- Blades of the hot-air wheel in a countertop oven.
- Datum: the wheel's axis; z 0 at the back disc's front face.
- Back disc, 124 mm across, is welded behind this part at z 0.
- Front ring, 124 mm outside and 88 mm inside, is welded on at z 32. Air enters through it and leaves at the rim.
- An 8 mm shaft end comes through the centre, with an M8 nut, 13 mm across flats, that clamps this part.
- Speed 5,600 rpm, anticlockwise seen from the inlet.
- Air at 250 °C with some fat; the wheel is balanced after welding.
- 1,500 wheels a year, one of these in each.

One sheet makes all six blades. Their blank is laser-cut as a star from 1 mm 304, and each blade is folded up by 90°, so there are no loose blades to set in a jig. Six leaves room between them for the press brake's punch.

Each blade is 32 mm high, to reach the front ring, and 32 mm long. It stands 20 mm beside the radius that it runs along, so its outer end trails as the wheel turns. The tips reach a radius of 61.4 mm, just inside the 62 mm disc and ring.

At 5,600 rpm a blade of about 8 g pulls outward with 0.008 kg × (586 rad/s)² × 0.046 m, or roughly 130 N. Its part across the sheet, 54 N, would bend the fold at 160 MPa, too much for hot 304, so the ring ties the free edges.

The middle is a 50 mm round with a 9 mm hole, which gives the nut a flat seat.

CAD program (CadQuery, mm):

```python
"""Impeller."""

import cadquery as cq

THIN = 1
BLADE_X = (26, 58)
BLADE_Y = 20
BLADE_H = 32

# leans back from the way it turns
blade = (
    cq.Workplane("YZ", origin=(BLADE_X[0], 0, 0))
    .moveTo(6, 0)
    .lineTo(BLADE_Y - 2 * THIN, 0)
    .tangentArcPoint((BLADE_Y, 2 * THIN), relative=False)
    .lineTo(BLADE_Y, BLADE_H)
    .lineTo(BLADE_Y - THIN, BLADE_H)
    .lineTo(BLADE_Y - THIN, 2 * THIN)
    .tangentArcPoint((BLADE_Y - 2 * THIN, THIN), relative=False)
    .lineTo(6, THIN)
    .close()
    .extrude(BLADE_X[1] - BLADE_X[0])
)
blade = blade.union(
    cq.Workplane("XY", origin=(0, 6, 0))
    .box(BLADE_X[0], BLADE_Y - 3 - 6, THIN, centered=False)
)

impeller = cq.Workplane("XY").circle(50 / 2).circle(9 / 2).extrude(THIN)
for i in range(6):
    impeller = impeller.union(blade.rotate((0, 0, 0), (0, 0, 1), i * 60))

result = impeller
```
